The cantilever arm of a sheet loader is a welded box with side walls 380 mm apart and a 10 mm top plate, 170 mm deep overall. This part closes its underside. Lengths count forward from the part's rear end: the carriage supports the arm up to 40 mm, an upright plate closes the box at 913.5 mm, and the lifting column's centre line is at 1,070 mm. The column pulls down on the arm with up to 13 kN. A fitter has to reach cables and an oil line inside the front half from below. 30 a year are needed.

As the column pulls down, the floor is the box's compression flange. I take 10 mm S235, the same as the top plate, laser cut to 380 × 913.5 mm, so its long edges meet both walls for welding.

The load is greatest where the carriage's support ends: 13 kN × 1,030 / 160 = 84 kN, or 22 N/mm² over the full width.

The fitter's opening is 240 × 260 mm, wide enough for both hands. It starts 593.5 mm from the rear, where the force has dropped to 39 kN. The 140 mm of plate left beside it bears 28 N/mm². The same opening at the carriage's edge would bring 60. Its corners have a 40 mm radius, which limits the stress peak there: even at three times the average it is 84 N/mm², against a yield of 235.

The part in build123d (millimetres):

```python
"""Arm floor."""

from build123d import *

def row(count, pitch, middle=0):
    return [middle + (k - (count - 1) / 2) * pitch for k in range(count)]


PLATE = 10
PAD_T = 14.5
Z_BLOCK = (45, 6, 60, 60, 10, 97, 70, 40, 40, 8, 10)
ARM_W = 400
ARM_IN = ARM_W / 2 - PLATE
ARM_FLOOR_Y = 2575
RAM_Y = 3645
RAM_D = 150
RAM_BACK = RAM_Y - RAM_D / 2
Z_SEAT_Y = RAM_BACK - PAD_T
HEAD_T = 25
HEAD_SEAT = 3
HEAD_FACE = Z_SEAT_Y - Z_BLOCK[0] + HEAD_SEAT
HEAD_Y = HEAD_FACE - HEAD_T


def block(xs, ys, zs, mode=Mode.ADD):
    with Locations([tuple(sum(span) / 2 for span in (xs, ys, zs))]):
        Box(*(abs(span[1] - span[0]) for span in (xs, ys, zs)), mode=mode)


def slab(w, h, thickness, radius=3):
    with BuildPart() as cut:
        with BuildSketch():
            RectangleRounded(w, h, radius)
        extrude(amount=thickness)
    return cut.part


length = HEAD_Y - ARM_FLOOR_Y
with BuildPart() as floor:
    block(row(2, 2 * ARM_IN), (0, length), (0, PLATE))
    with Locations((0, length - 190)):
        add(slab(240, 260, PLATE, 40), mode=Mode.SUBTRACT)  # hand hole to the cables and the oil line

result = floor.part
```
